The robot's arms end in see-through blue hands that look like four-barrelled cannons. They neither grip nor move.

The forearm is split lengthwise and closes round the hand. Measured from the cuff's end face, positive outward:

- the cuff's bore is 21.2 mm across;
- inside it is a groove 22.8 mm across, from −4.6 to −3.2 mm;
- one arm half has a small key in that groove, 1.4 mm wide, reaching in to about 10.5 mm from the axis; it sets the hand's turn.

Children will pull, bite and drop it. The toy pull test is 67 N straight along the forearm, and nothing may come off. Edges must be safe to touch. Left and right arms should take the same piece; 400,000 a year.

Clear, coloured and hard to break points to polycarbonate. At 400,000 a year it is moulded, with the barrels in the cavity.

The hand is a hollow dome 21 mm across with a 1.3 mm wall. Behind it a flange 22.6 mm across and 1.2 mm thick sits in the cuff's groove. It overlaps the bore by 0.7 mm nearly all round, so 67 N bears on about 44 mm², or 1.5 MPa. No screw or glue is needed.

A notch 2.2 mm wide in the flange takes the key. Opposite it a flat, 0.5 mm deep, keeps the gate's stub out of the groove's wall.

Four barrels stand on a 12.8 mm circle and reach 14 mm beyond the cuff. Each is cored from both ends, with about 1.4 mm left between the two holes. That keeps the sections even, so that the clear plastic doesn't sink. The barrel tips are chamfered by 0.4 mm.

The part in OpenSCAD (millimetres):

```openscad
// Hand.

$fn = 96;

DRAFT = 1;
CLEAR = 2.5;
BOSS = 4.6;
HAND_R = 10.5;
HAND_H = 9.5;
HAND_FLANGE = 11.3;
FLANGE_DEPTH = 4.5;  // the hand's flange inside the cuff
FLANGE_T = 1.2;
BARREL_D = 5.4;
BARREL_R = 6.4;
BARREL_TIP = 14;
BARREL_CHAMFER = 0.4;
GATE_SINK = 0.5;
WALL = 1.3;

STEPS = 24;  // points on each span of the dome's curve
eps = 0.01;

function size(v) = abs(v.x) + abs(v.y);

// A point on the cubic from p to q, with slopes m and n over a span of length h.
function cubic(p, q, m, n, h, s) =
    (2*s*s*s - 3*s*s + 1) * p + (3*s*s - 2*s*s*s) * q
    + h * (s*s*s - 2*s*s + s) * m + h * (s*s*s - s*s) * n;

// A smooth curve through three points, with the directions of its two ends.
function spline(a, b, c, start, end) =
    let (
        h = norm(b - a),
        k = norm(c - b),
        u = (b - a) / h,
        v = (c - b) / k,
        bend = (v - u) / (h + k),
        first = start * size(u - h * bend) / size(start),
        last = end * size(v + k * bend) / size(end),
        middle = (3 * (k * u + h * v) - k * first - h * last) / (2 * (h + k))
    )
    concat(
        [for (i = [0 : STEPS - 1]) cubic(a, b, first, middle, h, i / STEPS)],
        [for (i = [0 : STEPS]) cubic(b, c, middle, last, k, i / STEPS)]
    );

// A round body which narrows by its draft.
module rod(d, length, draft = 0) {
    cylinder(h = length, r1 = d / 2, r2 = d / 2 - length * tan(draft));
}

// A cutter for a round hole, which opens the face at its start.
module bore(d, depth, draft = 0) {
    translate([0, 0, -eps])
        rod(d + 2 * eps * tan(draft), depth + eps, draft);
}

module hand_dome(inset = 0) {
    r = HAND_R - inset;
    high = HAND_H - inset;
    rotate_extrude()
        polygon(concat(
            spline([r - 0.06, 0], [r * cos(40), high * sin(45)], [0, high],
                   [-0.03, 1], [-1, 0]),
            [[0, -FLANGE_DEPTH], [r, -FLANGE_DEPTH]]
        ));
}

module notch(over = 0) {
    translate([HAND_R - 0.2, -1.1, -FLANGE_DEPTH - eps])
        cube([HAND_FLANGE + 1 - HAND_R + 0.2, 2.2, FLANGE_T + eps + over]);
}

module flange() {
    difference() {
        translate([0, 0, -FLANGE_DEPTH])
            rod(2 * HAND_FLANGE, FLANGE_T);
        notch(eps);
        // a flat for the gate
        translate([-HAND_FLANGE - 1, -HAND_R, -FLANGE_DEPTH - eps])
            cube([1 + GATE_SINK, 2 * HAND_R, FLANGE_T + 2 * eps]);
    }
}

module barrels() {
    for (a = [45 : 90 : 315])
        translate([BARREL_R * cos(a), BARREL_R * sin(a), 0])
            children();
}

module barrel() {
    r = (BARREL_D + 0.2) / 2;
    length = BARREL_TIP - 2;
    tip = r - length * tan(DRAFT);
    rotate_extrude()
        polygon([
            [0, 0],
            [r, 0],
            [tip + BARREL_CHAMFER * tan(DRAFT), length - BARREL_CHAMFER],
            [tip - BARREL_CHAMFER, length],
            [0, length]
        ]);
}

module shell() {
    difference() {
        union() {
            difference() {
                hand_dome();
                notch();
            }
            flange();
            barrels() translate([0, 0, 2]) barrel();
        }
        hand_dome(WALL);
        translate([0, 0, -FLANGE_DEPTH - eps])
            cylinder(h = 2 * eps, r = HAND_R - WALL);
        barrels() {
            translate([0, 0, BARREL_TIP - 3]) cylinder(h = 3 + eps, d = 3);
            translate([0, 0, 2]) bore(3, BARREL_TIP - 6.4, DRAFT);
        }
    }
}

difference() {
    union() {
        shell();
        // the sleeve in the dome's middle
        translate([0, 0, 1]) rod(BOSS + 0.2, HAND_H - 1.9, -DRAFT);
    }
    translate([0, 0, 1]) bore(CLEAR, HAND_H - 2.4, DRAFT);
}
```
